- Holds the threads that lock a camera cradle's upright in its shoe. Crews slacken and tighten them every time they balance a camera.
- It lies in a groove inside the upright, 3.4 mm wide and 8.7 mm deep, behind a 4 mm rail. The groove is 106 mm long, and the bar must slide along it.
- Two M3 × 10 screws come through the shoe's 3 mm lip, then through a slot in the rail. The slot's centre is 5.5 mm from the groove's open side.
- The lip has holes at 0 and ±17 mm; any two may be in use, since the rail has two such slots in line, and the 4 mm bridge between them can block one hole.
- The screws together hold 61 N along the upright.
- 400 a year.

Loose nuts would turn and get lost in the groove. One bar with three M3 threads, at 0 and ±17 mm, cannot turn, and it serves whichever pair of holes is in use.

The screws leave 10 − 3 − 4 = 3 mm for thread, so the bar is 3 mm thick and they end flush with its back. That is a short thread for something undone so often. Stainless steel 304 stands it better than aluminium would, and needs no coating.

The width is 6 mm. Centred on the slot, the bar reaches 8.5 mm into the 8.7 mm groove and keeps 1.5 mm of metal beside each thread. The 40 mm length leaves the same beyond the end holes. It is sawn from flat bar, then drilled and tapped in a jig that sets the spacing.

The model, in CadQuery:

```python
"""Nut bar."""

import cadquery as cq

NUT_BAR = (6, 40, 3)
SHOE_SCREWS = (17, -17)
SHOE_HOLES = (*SHOE_SCREWS, 0)  # a screw moves to the middle hole where its own lies over the bridge between the slots

bar = (
    cq.Workplane("XY")
    .box(*NUT_BAR, centered=(True, True, False))
    .faces(">Z")
    .workplane(origin=(0, 0, NUT_BAR[2]))
    .pushPoints([(0, y) for y in SHOE_HOLES])
    .hole(3)
)

result = bar
```
